A toy robot's shoulder must hold its arm in any position. A hollow disc on the arm turns on an O-ring, and your part carries that O-ring and keeps it from turning.

Datum: the flat face of the body's beam, at the shoulder axis.

- A second beam, flush with it, has a hole 4.9 mm across, 8 mm off the axis, with a recess 6 mm across and 1 mm deep at its mouth. It is free for at least 6 mm.
- The disc's hub, 7.4 mm across, turns on the axis. Its hollow has a bore of 20.2 mm at the open end, narrowing to 20.0 at the bottom, 6.0 mm from the beam.
- The O-ring is bought: 17.5 mm inside, 1.5 mm cord. Its middle lies 2.6 mm from the beam.
- Friction torque: about 0.14 N m, either way.

The same piece serves both shoulders. 100,000 a year.

The O-ring needs a rigid seat, and the torque needs a way into the beam. One ABS moulding does both.

The groove's root is 17.5 mm across, so the O-ring sits unstretched, and the disc's bore squeezes it by about 0.18 mm. The groove is 2 mm wide, which leaves the cord room to spread. The ring itself is 19.6 mm across and 5.2 mm thick, so it touches neither the disc's bore nor its bottom. Its own bore, 7.7 mm, clears the hub by 0.15 mm a side.

A peg 6 mm long goes into the beam's hole, 8 mm off the axis. It carries 0.14 / 0.008 = 17.5 N. With its core taken out it has about 15.5 mm² at the root, but it reaches 0.7 mm past the ring's edge, so only 13.7 mm² of that joins the ring: 1.3 MPa of shear, which ABS bears easily. It tapers from 4.96 mm, and presses in lightly.

Inside the groove the ring is hollowed to a 1.5 mm floor. Two slides form the groove.

The part in build123d (millimetres):

```python
"""Brake ring. A grooved ring round the disc's hub; a peg 8 mm off its axis sits in the second beam and takes the torque. z = 0 is the groove's middle, 2.6 mm out from the beam's face; the peg points to -z, into the beam"""

from build123d import *

PITCH = 8
BEAM_W = 7.4
PIN_D, PIN_GRIP_D = 4.84, 4.96  # the peg is 0.04 under the first at its tip, and has the second at its root
SKIN = 1.5  # the ring's floor
DISC_BORE = 20.2
BRAKE_T, BRAKE_WALL, BRAKE_PLAY = 5.2, 2.4, 0.3  # the rigid ring in the disc
O_RING_BORE = 17.5
O_RING_GROOVE = 2
CUT = Mode.SUBTRACT
ON_BASE = (Align.CENTER, Align.CENTER, Align.MIN)


def turned(*profile, mode=Mode.ADD):
    """Revolves an outline of (radius, height) about z."""
    with BuildSketch(Plane.XZ) as section:
        Polygon(*profile, align=None)
    revolve(section.sketch, Axis.Z, mode=mode)


r, half, root, groove = DISC_BORE / 2 - BRAKE_PLAY, BRAKE_T / 2, O_RING_BORE / 2, O_RING_GROOVE / 2
bore, peg = BEAM_W / 2 + 0.15, 6
with BuildPart() as ring:
    outside = [(r, -half), (r, -groove), (root, -groove), (root, groove), (r, groove), (r, half - 0.5), (r - 0.5, half)]
    turned((bore, -half), *outside, (r - BRAKE_WALL + 0.1, half), (r - BRAKE_WALL, SKIN - half), (bore, SKIN - half))
    with Locations(Pos(PITCH, 0, -half) * Rot(180, 0, 0)):
        Cone(PIN_GRIP_D / 2, PIN_D / 2 - 0.02, peg, align=ON_BASE)
        Cone(1.1, 1.2, peg, align=ON_BASE, mode=CUT)

result = ring.part
```
